This part holds the two spindle bearings of a wafer prealigner upright on its 12 mm deck.

- Datum: spindle axis, deck's top face (z = 0); angles from the motor's direction.
- Deck: 34 mm bore; M4 threads on a radius of 25 mm at 60, 180 and 300 degrees.
- Bearings: 15 x 28 x 7 mm, at z = -8 to -1 and z = 75 to 82.
- Wave washer on top of the lower bearing: 2 mm high, pressing with 58 N.
- A 19 mm spacer turns between the bearings.
- A 40 mm retaining ring closes the top, with M3 screws on a radius of 17 mm at 0, 120 and 240 degrees.
- Belt pull: up to 52 N, 21 mm below the lower bearing's middle.
- Toward the motor, the deck's opening begins 23.5 mm from the axis and the motor 25 mm. The lift's stand is 31 mm away on another side.
- 300 a year, 15 to 35 °C.

The belt pulls below both bearings, so the lower one carries the most: 52 x (83 + 21) / 83 = 65 N. It sits within the deck's thickness, so this load has only a short way through the pilot's wall to the flange. The pilot has play and only centres: the flange is held by the friction under its three M4 screws, about 3 x 2000 x 0.15 = 900 N.

All main faces are round, so the part is turned from 6061-T6. Pilot, flange face and lower seat are cut in one holding, which sets the lower seat square to the deck. The spindle's axis runs through both seats, so the upper one, turned in a second holding, must run true to the lower one within 0.02 mm: it is then at most 0.01 mm off centre, and tilts the axis by no more than 0.01 mm in 83 mm. The pilot is 0.04 mm under the deck's bore.

The body is 40 mm across. Round the 28 mm upper seat this leaves a 6 mm wall, with 1.5 mm on each side of the M3 threads. Between the seats the bore is 24 mm: the outer rings get 2 mm shoulders, and the spacer turns with 2.5 mm of room. The lower seat is 9 mm deep, for bearing and washer.

The flange is 60 mm across and 6 mm thick, 1 mm clear of the lift's stand. Its full radius of 30 mm would hit the motor, so that side is cut flat at 21 mm.

CAD program (OpenSCAD, mm):

```openscad
// Spindle housing. z = 0 is its lower end, 8 mm below the deck's top face; x points to the motor.
// POST_H, HOUSING_TOP and the heights in _Z count from the foot of the posts that carry the deck.

$fn = 96;

PITCH = 0.5;  // M3
CLEAR = 4.5;  // M4
EDGE = 0.4;  // lead-in chamfer of pilot and bearing seats
PILOT_PLAY = 0.04;
POST_H = 65;
DECK_T = 12;
DECK_Z = POST_H + DECK_T;
BEARING_D = 28;
BEARING_W = 7;
LOW_BEARING_Z = 69;
TOP_BEARING_Z = 152;
HOUSING_TOP = TOP_BEARING_Z + BEARING_W;
HOUSING_D = 40;
HOUSING_BORE = 24;
PILOT_D = 34;
FLANGE_D = 60;
FLANGE_T = 6;
FLANGE_FLAT = 21;
HOUSING_SCREW_R = 25;
RETAINER_SCREW_R = 17;
WAVE_H = 2;

height = HOUSING_TOP - LOW_BEARING_Z;
deck = DECK_Z - LOW_BEARING_Z;
eps = 0.01;

// Places its children evenly round the axis, at a height.
module ring(radius, count, first = 0, z = 0) {
    for (k = [0 : count - 1])
        rotate([0, 0, first + k * 360 / count])
            translate([radius, 0, z])
                children();
}

// A hole down from the origin.
module drill(diameter, depth) {
    translate([0, 0, -depth])
        cylinder(d = diameter, h = depth + eps);
}

// A blind thread, drilled two pitches deeper.
module tap(size, pitch, depth) {
    drill(size - pitch, depth + 2 * pitch);
    drill(size, depth);
}

// The turned body, with its bore and H7 seats for 6902.
module body() {
    pilot_r = (PILOT_D - PILOT_PLAY) / 2;
    seat_r = BEARING_D / 2;
    rotate_extrude()
        polygon([
            // outside, upwards
            [seat_r + EDGE, 0],
            [pilot_r - EDGE, 0],
            [pilot_r, EDGE],
            [pilot_r, deck],
            [FLANGE_D / 2, deck],
            [FLANGE_D / 2, deck + FLANGE_T],
            [HOUSING_D / 2, deck + FLANGE_T],
            [HOUSING_D / 2, height],
            // bore, downwards
            [seat_r + EDGE, height],
            [seat_r, height - EDGE],
            [seat_r, height - BEARING_W],
            [HOUSING_BORE / 2, height - BEARING_W],
            [HOUSING_BORE / 2, BEARING_W + WAVE_H],
            [seat_r, BEARING_W + WAVE_H],
            [seat_r, EDGE]
        ]);
}

difference() {
    body();

    // clears the motor
    translate([FLANGE_FLAT, -FLANGE_D / 2, deck - eps])
        cube([FLANGE_D, FLANGE_D, FLANGE_T + 2 * eps]);

    ring(HOUSING_SCREW_R, 3, 60, deck + FLANGE_T)
        drill(CLEAR, FLANGE_T + eps);

    ring(RETAINER_SCREW_R, 3, 0, height)
        tap(3, PITCH, 6);
}
```
